The shoulder drive of a robot reaches its upper arm through this part, which bridges the 34 mm between the arm's machined face and the drive's output hub. Both neighbours have a 32 mm pilot bore at least 6 mm deep, and eight M12 screws on a 54 mm circle run from the hub into threads in the arm. Measured from the arm's face, a ball bearing of 80 × 100 × 10 mm sits from 24 to 34 mm and carries a crank arm that turns independently; that crank has a 94 mm hole round the rest. Torque peaks at 880 N m and the bearing brings about 3 kN of radial load. Grease-free, dusty surroundings, 300 pieces a year.

It is a thick spacer that also serves as a bearing seat, so I turn it from C45 bar from both ends.

The seat is 80 mm across and 10 mm long, at the hub's end. The rest is 88 mm: enough of a shoulder for the inner ring, and 3 mm clear of the crank's hole all round. The hub's face shuts the bearing in from the other side.

A pilot of 31.96 × 5 mm on each end puts arm, bearing and drive on one axis. The screws only pass through, in 13.5 mm holes, so a single set clamps the whole stack. At about 40 kN each they hold 8 × 40 × 0.15 × 0.027 = 1.3 kN m by friction, half as much again as the peak, and no dowels are needed. That depends on bare, flat end faces, so it gets no paint.

The part in FreeCAD (millimetres):

```python
"""Trunnion."""

import math

import FreeCAD as App
import Part
from FreeCAD import Vector


def polar(radius, angle):
    return radius * math.cos(math.radians(angle)), radius * math.sin(math.radians(angle))


def circle(diameter, count, start=0):
    return [polar(diameter / 2, start + 360 * k / count) for k in range(count)]


PLAY = 0.04  # off a spigot's diameter
LEAD_IN = 0.6

MAIN_GEAR = {"bore": 32, "boss_pcd": 54, "boss_hole": 13.5}
BALL = {"6816": (80, 100, 10)}
LINK_FACE = 82
CRANK_OUT = 116
HUB_PILOT = 5
_pilot = MAIN_GEAR["bore"] / 2
OUTPUT_BOLTS = circle(MAIN_GEAR["boss_pcd"], 8)
TRUNNION_L = CRANK_OUT - LINK_FACE
TRUNNION = [
    (0, -HUB_PILOT),
    (_pilot - PLAY / 2, -HUB_PILOT, LEAD_IN),
    (_pilot - PLAY / 2, 0),
    (44, 0, LEAD_IN),
    (44, TRUNNION_L - BALL["6816"][2], LEAD_IN),
    (BALL["6816"][0] / 2, TRUNNION_L - BALL["6816"][2]),
    (BALL["6816"][0] / 2, TRUNNION_L, LEAD_IN),
    (_pilot - PLAY / 2, TRUNNION_L),
    (_pilot - PLAY / 2, TRUNNION_L + HUB_PILOT, LEAD_IN),
    (0, TRUNNION_L + HUB_PILOT),
]


def broken(points):
    """An outline with its chamfers worked out."""
    out = []
    for before, (r, z, *edge), after in zip(points[-1:] + points, points, points[1:] + points[:1]):
        if edge:
            for p in (before, after):
                t = edge[0] / math.dist(p[:2], (r, z))
                out.append((r + (p[0] - r) * t, z + (p[1] - z) * t))
        else:
            out.append((r, z))
    return out


def outline(points):
    """A closed face through the points."""
    corners = [Vector(r, 0, z) for r, z in broken(points)]
    return Part.Face(Part.makePolygon(corners + corners[:1]))


def drill(piece, spots, d, depth):
    """Cuts a set of through holes, carried on past both faces."""
    holes = [Part.makeCylinder(d / 2, depth + 2, Vector(x, y, -1)) for x, y in spots]
    return piece.cut(holes)


trunnion = outline(TRUNNION).revolve(Vector(0, 0, 0), Vector(0, 0, 1), 360)
result = drill(trunnion, OUTPUT_BOLTS, MAIN_GEAR["boss_hole"], TRUNNION_L)
Part.show(result)
```
